A robot's rear connector panel closes a window in its base. Two cable harnesses must be clamped just inside, on a support that comes out with the panel. Datum: the panel's inner face and its vertical centreline.

- Carry two block clamps, each 30 x 71 mm on plan, on one level surface.
- Clamp A is centred 111 mm inward and 78 mm to one side. Its M6 screws lie 52 and 104 mm from the centreline, both 111 mm inward.
- Clamp B is centred 111 mm inward and 78 mm to the other side, turned 26 degrees. Its M6 screws lie at 122 mm inward, 55 mm across, and at 99 mm inward, 101 mm across.
- The screws are driven from above; nobody can hold a nut below.
- Pass through a window 300 mm wide.
- Bear a 200 N pull, up or down, at the clamps.
- The panel is 3 mm steel sheet.
- 1,500 a year.

The support is a flat cantilever off the panel, so one laser-cut sheet of DC01 does it, welded along its straight rear edge. Steel of the panel's own thickness, 3.04 mm, welds to it without trouble.

The plate is 236 mm wide and 140.8 mm deep. Clamp B sets both sizes: turned by 26 degrees, its corners reach 116.5 mm across and about 140 mm inward, so the plate covers them by roughly 1 mm. At 236 mm it passes the 300 mm window with 32 mm to spare on each side. The two free corners are rounded to 6 mm, since cables pass them.

Four 8.7 mm holes take self-clinching M6 nuts, which hold themselves while the screws are driven.

A pull of 200 N at 111 mm gives 22 N m at the weld. Over 236 x 3.04² / 6 = 364 mm³ that is 61 MPa, well inside what mild sheet bears.

The part in build123d (millimetres):

```python
"""Clamp shelf. x runs inward, with the panel's inner face at x = -385.8; y = 0 is the panel's centreline and z = 0 the shelf's underside."""

import math
from typing import NamedTuple
from build123d import *

class Holes(NamedTuple):
    """Like holes. Each place is a mouth, with z out of the metal. With a thread length, d is the thread."""
    places: list
    d: float
    depth: float
    thread: float = 0
    seat: tuple = ()  # counterbore: diameter, depth
    point: float = 140  # the drill's


class Bore(NamedTuple):
    """A stepped bore with a lead-in: (diameter, depth) from the mouth."""
    place: Location
    steps: list


class Land(NamedTuple):
    """A machined face: round (diameter,) or oblong (length, width), cleared to a height."""
    place: Location
    size: tuple
    height: float = 12
    corner: float = 10


def up(height):
    return Pos(0, 0, height)


def pair(place, span):
    return [place * Pos(0, s * span / 2, 0) for s in (-1, 1)]


def oblong(length, width, radius=0, x=0, y=0):
    return [(x + a * length / 2, y + b * width / 2, *([radius] if radius else [])) for a, b in ((1, 1), (-1, 1), (-1, -1), (1, -1))]


LEAD = 0.6
SHEET = 3.04
TAP_DRILL = {4: 3.3, 5: 4.2, 6: 5, 8: 6.8, 10: 8.5, 12: 10.2, 16: 14, 20: 17.5, 25: 23.5}
GASKET_H, GASKET_SQUEEZE = 1, 0.2
CLINCH = {4: (5.4, 7.9, 2), 6: (8.7, 11, 4)}  # self-clinching nuts: shank, body, height
CLAMP_SPAN = 52
BOX_BACK = -385
SHELF_Z = 40
SHELF_HALF = 118
SHELF_END = -245
PANEL_BACK = BOX_BACK - GASKET_H + GASKET_SQUEEZE
SOCKETS = {"Arm": 78, "Turret": -78}
BASE_CLAMPS = [Pos(SHELF_END - 30, y, SHELF_Z + SHEET) * Rot(0, 0, a) for y, a in zip(SOCKETS.values(), (0, -26))]  # the second is turned, so that its harness leads away from the first's


def outline(points):
    """A face through corners (u, v) or (u, v, radius)."""
    if sum(a[0] * b[1] - b[0] * a[1] for a, b in zip(points, [*points[1:], points[0]])) < 0:
        points = points[::-1]
    corners, stretches = [Vector(p[0], p[1]) for p in points], []
    for k, p in enumerate(points):
        here = corners[k]
        if len(p) < 3:
            stretches.append((here, None, here))
            continue
        back, on = (corners[k - 1] - here).normalized(), (corners[(k + 1) % len(points)] - here).normalized()
        half = math.acos(back.dot(on)) / 2
        leg = p[2] / math.tan(half)
        stretches.append((here + back * leg, here + (back + on).normalized() * (p[2] / math.sin(half) - p[2]), here + on * leg))
    edges = []
    for (start, middle, end), (following, _, _) in zip(stretches, stretches[1:] + stretches[:1]):
        if middle is not None:
            edges.append(Edge.make_three_point_arc(start, middle, end))
        edges.append(Edge.make_line(end, following))
    return Face(Wire(edges))


def turned(profile, place=Location()):
    """A solid of revolution about the z of place, from (radius, z) corners."""
    return place * Solid.revolve(Plane.XZ * outline(profile), 360, Axis.Z)


def rod(d, start, end, place=Location()):
    return place * Solid.make_cylinder(d / 2, end - start, Plane.XY.offset(start))


def prism(points, start, end, place=Location()):
    return place * Solid.extrude(up(start) * outline(points), (0, 0, end - start))


def remove(*solids):
    add(solids, mode=Mode.SUBTRACT)


def hole_profile(holes):
    r = (TAP_DRILL[holes.d] if holes.thread else holes.d) / 2
    step = (holes.d, holes.thread) if holes.thread else holes.seat
    mouth = [(step[0] / 2, 1), (step[0] / 2, -step[1]), (r, -step[1])] if step else [(r, 1)]
    return [(0, 1), *mouth, (r, -holes.depth), (0, -holes.depth - r / math.tan(math.radians(holes.point / 2)))]


def machine(cuts):
    """Takes a piece's faces, bores and holes off the part being built."""
    cutters = []
    for cut in cuts.values():
        if isinstance(cut, Land):
            remove(rod(cut.size[0], 0, cut.height, cut.place) if len(cut.size) == 1 else prism(oblong(*cut.size, cut.corner), 0, cut.height, cut.place))
        elif isinstance(cut, Bore):
            r, tops = cut.steps[0][0] / 2, [LEAD] + [depth for _, depth in cut.steps]
            walls = [(d / 2, -z) for (d, depth), top in zip(cut.steps, tops) for z in (top, depth)]
            cutters.append(turned([(0, 0.5), (r + LEAD + 0.5, 0.5), *walls, (0, -tops[-1])], cut.place))
        else:
            drill = turned(hole_profile(cut))
            cutters += [place * drill for place in cut.places]
    remove(*cutters)


SHELF_CUTS = {"clamp screws": Holes([up(-SHELF_Z) * p for c in BASE_CLAMPS for p in pair(c, CLAMP_SPAN)], CLINCH[6][0], SHEET + 1)}
SHELF_OUTLINE = [(PANEL_BACK, -SHELF_HALF), (SHELF_END, -SHELF_HALF, 6), (SHELF_END, SHELF_HALF, 6), (PANEL_BACK, SHELF_HALF)]

with BuildPart() as shelf:
    extrude(outline(SHELF_OUTLINE), SHEET)
    machine(SHELF_CUTS)

result = shelf.part
```
